Housing of a guided air cylinder, bolted to a machine. Datum: piston axis at the rear face; x forwards, y across. Sizes in mm.
- Piston seal, 40 bore, sweeps x = 16.5 to 94.6; chamber x = 10.5 to 107
- End covers, 41 rear and 42 front, with DIN 472 circlips
- 26 mm ball bushings at y = ±43, x = 41.6 to 115.6, with circlips; 16 mm rods pass out rearwards
- G1/8 ports on top at x = 10 and 105, y = 38, and a second pair on that side
- M6 screws through from the top at x = 49 and 97, y = ±25; M8 from below
- Rear: M8 at 106 x 40; 4 mm dowels at y = ±25
- Underneath: M6 T-slot bolts, 72 apart; the same dowels at x = 73
- Switches 6.2 wide, above and below
- Underside 27 below the axis; at most 135 wide, 60 high
- 1.5 MPa proof; up to 5.4 kN on either cover
- 6,000 a year

Slots for switches and T-bolts run the whole length, and 6,000 a year justifies a die, so the body is extruded in 6063-T6, sawn to 119 mm and machined. Its section is 120 x 54 mm.

The M6 holes pass between cylinder and bushing bores with 1.7 mm of wall on each side, which gives about 1.5 × 20 / 1.7 = 18 MPa of hoop stress at proof pressure. The switch slots stay 3.1 mm from the cylinder.

The top ports sit over a guide bore. The front one's flat floor leaves 1.5 mm to the bushing, and 3.7 mm drillings slant past the bore into pockets at x = 9.5 to 12.5 and 103.5 to 106.5, outside the seal's sweep. The rear side port moves to x = 31, clear of the M8 thread, and a lengthwise gallery links it to the top port. A 5 mm ball, pressed into the gallery's mouth in the rear face, shuts it.

Both cover seats end in 30° cones, and at the front a further cone leads the piston seal into the cylinder. The cylinder is honed, then hard anodised against wear; fitting bores are cut slightly large for the coat.

CAD program (build123d, mm):

```python
"""Body. Origin: the piston's axis at the rear face. The edges of both ends are deburred."""

import math
from build123d import *

BORE = 40
GUIDE_Y = 43
EDGE, MOUTH = 0.5, 0.3  # lead-in chamfers; chamfers of small holes
BODY_L, BODY_W, BODY_H = 119, 120, 54
TOP = BODY_H / 2
CORNER, DIE_R = 1.5, 0.4  # chamfers of the four long edges; least radius of the die
BAND_W, BAND_DEPTH = 18, 0.6  # shallow band along the port side
STEP_Y, STEP_DEPTH = 19, 1  # lowered band that carries the switch slots
CENTRE_W, CENTRE_DEPTH = 16, 3.5
SWITCH_Y, SWITCH_DEPTH = 12.5, 7
SWITCH_D = 6.5  # round slot behind a 4.8 mouth, for the 6.2 wide SMC D-Y59 and D-Z73 switches, or a 4 mm D-M9 in its BMG2-012 holder
CHANNEL_Y, CHANNEL_TOP, CHANNEL_FLOOR, CHANNEL_DEPTH = -40.5, 18, 8, 8
LINE_D, LINE_DEPTH = 0.8, 3.2  # fine line along the channel's inner flank
TEE_Y, TEE_NECK, TEE_HEAD = 36, 6.5, 10.5  # T-slots for M6 bolts
TEE_LIP, TEE_HEIGHT, TEE_DEPTH, TEE_LEAD = 4, 5.5, 11, 1.5
GUIDE_CORE = 22  # guide bores as extruded
M8 = (8, 1.25, 6.8)
G18 = (9.728, 0.907, 8.8)
POINT = 140  # carbide drills
MOUNT_Y, MOUNT_FRONT, MOUNT_PITCH = 25, 22, 48
MOUNT_XS = (BODY_L - MOUNT_FRONT - MOUNT_PITCH, BODY_L - MOUNT_FRONT)
MOUNT_D, MOUNT_CB_D, MOUNT_CB_DEPTH = 6.6, 11, 7.5  # for ISO 4762 M6
UNDER_THREAD, UNDER_DRILL = 16, 19  # M8 from the underside
REAR_PITCH, REAR_THREAD, REAR_DRILL = (106, 40), 20, 22.5  # M8 in the rear face
ANODISE = 0.03
DOWEL_D, DOWEL_DEPTH, DOWEL_SLOT, DOWEL_Y = 4, 6, 4.5, 25  # H7 for ISO 8734 pins
DOWEL_PILOT, DOWEL_DRILL = 3.8, 6.6
DOWEL_X = sum(MOUNT_XS) / 2
PORT_Y, PORT_XS = 38, (10, BODY_L - 14)
PORT_THREAD, PORT_DRILL = 11, 12.5  # all four take a fitting or a DIN 906 R1/8 plug; flat floors leave a wall to the bushing bore
SIDE_PORT_Z, SIDE_PORT_XS = 18, (31, PORT_XS[1])
AIR_D = 3.7  # flat-bottomed drillings
SLANT, SLANT_Y, SLANT_L = 33, 40.6, 27  # in through each top port's mouth, under the turns that seal, down to a pocket
POCKET_D, POCKET_W, POCKET_OFF, POCKET_ANGLE = 25, 3, 16, 15  # crescents in the bore's wall, beyond the piston seal's travel
POCKET_DEPTHS = (12.5, 15.5)  # from the rear face and from the front face
CROSS_Z = 17  # the side ports' drillings meet the top ports under the turns that seal
GALLERY_Y, GALLERY_D = 33, 4.7  # joins the rear side port to the rear top port
GALLERY_L = SIDE_PORT_XS[0] + AIR_D / 2
CROSS_LS = (BODY_W / 2 - GALLERY_Y, BODY_W / 2 - PORT_Y)
BALL_SEAT = 4.93
BALL_DEPTH = 4
COVER_RING = (1.75, 44.5, 1.85, 5.9, 4.1, 2.5, 7.1)
HEAD_RING = (1.75, 43.5, 1.85, 5.9, 4, 2.5, 7)
BUSH_RING = (1.2, 27.2, 1.3, 4.7, 2.8, 2, 5.3)
END_PLAY = 0.2  # behind each circlip
HEAD_SEAT, COLLAR_SEAT = 41, 42  # H7; the rear one is smaller, which leaves a wall between its groove and the dowel holes
SEAT_PLAY, SEAT_LAND, SEAT_ANGLE = 0.08, 3.8, 30
RELIEF_D, RELIEF_DEPTH = 41.3, 16  # wider than the free piston seal, which meets metal only on the cone behind the front pocket
BORE_CUT = BORE + ANODISE  # honed to Ra 0.2; H8 once anodised
COVER_BACK = SEAT_LAND + COVER_RING[0]  # from the body's end to the face that bears on the circlip
HEAD_FLANGE = 4
COLLAR_FLANGE = 5
BUSH_D, BUSH_L, BUSH_LAND = 26, 36, 2
BUSH_SEAT = BUSH_D + 0.04  # 26 H7 once anodised
SPACER_L = 2
BUSH_DEPTH = BUSH_LAND + BUSH_RING[0] + END_PLAY + 2 * BUSH_L + SPACER_L
SIDES = (1, -1)


def tan(degrees):
    return math.tan(math.radians(degrees))


def half_section(points):
    """A face through (radius, height) points, ready to revolve about Z."""
    with BuildSketch(Plane.XZ) as section:
        Polygon(*points, align=None)
    return section.sketch


def hole(*steps, mouth=0, point=POINT):
    """A stepped hole down from z = 0: steps of (diameter, depth), a chamfered mouth and the last drill's point."""
    points, above = [(0, 0)], mouth
    if mouth:
        points.append((steps[0][0] / 2 + mouth, 0))
    for diameter, depth in steps:
        points += [(diameter / 2, -above), (diameter / 2, -depth)]
        above = depth
    points.append((0, -above - (steps[-1][0] / 2 / tan(point / 2) if point < 180 else 0)))
    with BuildPart(mode=Mode.PRIVATE) as cutter:
        revolve(half_section(points), Axis.Z)
    return cutter.part


def tapped(thread, depth, drilled, point=POINT):
    return hole((thread[0], depth), (thread[2], drilled), mouth=MOUTH, point=point)


def dowel_pair(coat):
    """A reamed hole at -x and a slot at +x, down from z = 0."""
    with BuildPart(mode=Mode.PRIVATE) as cutter:
        with Locations((-DOWEL_Y, 0)):
            add(hole((DOWEL_D + coat, DOWEL_DEPTH), (DOWEL_PILOT, DOWEL_DRILL), mouth=MOUTH))
        with BuildSketch():
            with Locations((DOWEL_Y, 0)):
                SlotOverall(DOWEL_SLOT, DOWEL_D + coat)
        extrude(amount=-DOWEL_DEPTH)
        with BuildSketch(Plane.XY.offset(-MOUTH)):  # lead-in
            with Locations((DOWEL_Y, 0)):
                SlotOverall(DOWEL_SLOT, DOWEL_D + coat)
        extrude(amount=MOUTH, taper=-45)
    return cutter.part


def body_section():
    """The extrusion's outline, y across and z up from the piston's axis."""
    with BuildSketch(mode=Mode.PRIVATE) as section:
        Rectangle(BODY_W, BODY_H)
        chamfer(section.vertices(), CORNER)
        with Locations(Location((BODY_W / 2, 0), 90)):
            Trapezoid(BAND_W + 2 * BAND_DEPTH, BAND_DEPTH, 45, align=(Align.CENTER, Align.MIN), mode=Mode.SUBTRACT)
        with Locations(*[(0, side * TOP) for side in SIDES]):
            Rectangle(2 * STEP_Y, 2 * STEP_DEPTH, mode=Mode.SUBTRACT)
            Rectangle(CENTRE_W, 2 * CENTRE_DEPTH, mode=Mode.SUBTRACT)
        with GridLocations(2 * SWITCH_Y, 2 * (TOP - SWITCH_DEPTH) + SWITCH_D, 2, 2):
            Circle(SWITCH_D / 2, mode=Mode.SUBTRACT)
        with Locations((CHANNEL_Y, TOP)):
            Polygon((-CHANNEL_TOP / 2, 0), (-CHANNEL_FLOOR / 2, -CHANNEL_DEPTH), (CHANNEL_FLOOR / 2, -CHANNEL_DEPTH), (CHANNEL_TOP / 2, 0), align=None, mode=Mode.SUBTRACT)
        with Locations(*[(side * TEE_Y, -TOP) for side in SIDES]):
            Rectangle(TEE_NECK, 2 * TEE_DEPTH, mode=Mode.SUBTRACT)
            Trapezoid(TEE_NECK + 2 * TEE_LEAD, TEE_LEAD, 45, align=(Align.CENTER, Align.MIN), mode=Mode.SUBTRACT)
            with Locations((0, TEE_LIP + TEE_HEIGHT / 2)):
                Rectangle(TEE_HEAD, TEE_HEIGHT, mode=Mode.SUBTRACT)
        fillet(section.vertices(), DIE_R)
        with Locations((CHANNEL_Y + CHANNEL_TOP / 2 - LINE_DEPTH * (CHANNEL_TOP - CHANNEL_FLOOR) / 2 / CHANNEL_DEPTH, TOP - LINE_DEPTH)):
            Circle(LINE_D / 2, mode=Mode.SUBTRACT)
    return section.sketch


def seat_step(seat, flange):
    """A cover's seat as (diameter as cut, depth at which it turns into its cone)."""
    return seat + ANODISE, COVER_BACK + flange + END_PLAY - (ANODISE + SEAT_PLAY) / 2 / tan(SEAT_ANGLE)


REAR_STEPS = [seat_step(HEAD_SEAT, HEAD_FLANGE)]
FRONT_STEPS = [seat_step(COLLAR_SEAT, COLLAR_FLANGE), (RELIEF_D, RELIEF_DEPTH)]


def cover_seat(ring, steps):
    """Lead-in, circlip groove, and steps of (diameter, depth) that each end in a cone, down from z = 0."""
    r, groove = steps[0][0] / 2, ring[1] / 2
    points = [(0, 0), (r + EDGE, 0), (r, -EDGE / tan(SEAT_ANGLE)), (r, -SEAT_LAND), (groove, -SEAT_LAND), (groove, -SEAT_LAND - ring[2]), (r, -SEAT_LAND - ring[2])]
    for (diameter, depth), (below, _) in zip(steps, [*steps[1:], (BORE_CUT, BODY_L)]):
        points += [(diameter / 2, -depth), (below / 2, -depth - (diameter - below) / 2 / tan(SEAT_ANGLE))]
    with BuildPart(mode=Mode.PRIVATE) as cutter:
        revolve(half_section([*points, (0, points[-1][1])]), Axis.Z)
    return cutter.part


rear = Plane((0, 0, 0), x_dir=(0, 1, 0), z_dir=(-1, 0, 0))
front = Plane.YZ.offset(BODY_L)
top = Plane.XY.offset(TOP)
under = Plane((0, 0, -TOP), x_dir=(0, 1, 0), z_dir=(0, 0, -1))
side = Plane((0, BODY_W / 2, SIDE_PORT_Z), x_dir=(1, 0, 0), z_dir=(0, 1, 0))
with BuildPart() as body:
    with BuildSketch(Plane.YZ):
        add(body_section())
        Circle(BORE_CUT / 2, mode=Mode.SUBTRACT)
        with GridLocations(2 * GUIDE_Y, 0, 2, 1):
            Circle(GUIDE_CORE / 2, mode=Mode.SUBTRACT)
    extrude(amount=BODY_L)
    with Locations(front):  # collar seat and relief; H7 bushing bores with their circlip grooves
        add(cover_seat(COVER_RING, FRONT_STEPS), mode=Mode.SUBTRACT)
        with GridLocations(2 * GUIDE_Y, 0, 2, 1):
            add(hole((BUSH_SEAT, BUSH_LAND), (BUSH_RING[1], BUSH_LAND + BUSH_RING[2]), (BUSH_SEAT, BUSH_DEPTH), mouth=EDGE, point=180), mode=Mode.SUBTRACT)
    with Locations(rear):  # head cover seat, mounting threads, dowels, and the gallery with its ball's seat
        add(cover_seat(HEAD_RING, REAR_STEPS), mode=Mode.SUBTRACT)
        add(dowel_pair(ANODISE), mode=Mode.SUBTRACT)
        with GridLocations(*REAR_PITCH, 2, 2):
            add(tapped(M8, REAR_THREAD, REAR_DRILL), mode=Mode.SUBTRACT)
        with Locations((GALLERY_Y, -CROSS_Z)):
            add(hole((BALL_SEAT, BALL_DEPTH), (GALLERY_D, GALLERY_L), mouth=MOUTH), mode=Mode.SUBTRACT)
    with Locations(top):  # mounting holes and ports
        with Locations(*[(x, s * MOUNT_Y) for x in MOUNT_XS for s in SIDES]):
            add(hole((MOUNT_CB_D, MOUNT_CB_DEPTH), (MOUNT_D, BODY_H), mouth=MOUTH), mode=Mode.SUBTRACT)
        with Locations(*[(x, PORT_Y) for x in PORT_XS]):
            add(tapped(G18, PORT_THREAD, PORT_DRILL, point=180), mode=Mode.SUBTRACT)
        with Locations(*[Location((x, SLANT_Y, 0), (-SLANT, 0, 0)) for x in PORT_XS]):  # slanted drillings
            add(hole((AIR_D, SLANT_L), point=180), mode=Mode.SUBTRACT)
    with Locations(under):  # mounting threads and dowels
        with Locations(*[(s * MOUNT_Y, x) for x in MOUNT_XS for s in SIDES]):
            add(tapped(M8, UNDER_THREAD, UNDER_DRILL), mode=Mode.SUBTRACT)
        with Locations((0, DOWEL_X)):
            add(dowel_pair(ANODISE), mode=Mode.SUBTRACT)
    with Locations(side):  # side ports and their cross drillings
        for x, length in zip(SIDE_PORT_XS, CROSS_LS):
            with Locations((x, 0)):
                add(tapped(G18, PORT_THREAD, PORT_DRILL, point=180), mode=Mode.SUBTRACT)
            with Locations((x, SIDE_PORT_Z - CROSS_Z)):
                add(hole((AIR_D, length), point=180), mode=Mode.SUBTRACT)
    with BuildSketch(Plane.YZ.offset(POCKET_DEPTHS[0] - POCKET_W), front.offset(-POCKET_DEPTHS[1])):  # air pockets
        with PolarLocations(POCKET_OFF, 1, POCKET_ANGLE):
            Circle(POCKET_D / 2)
    extrude(amount=POCKET_W, mode=Mode.SUBTRACT)

result = body.part
```
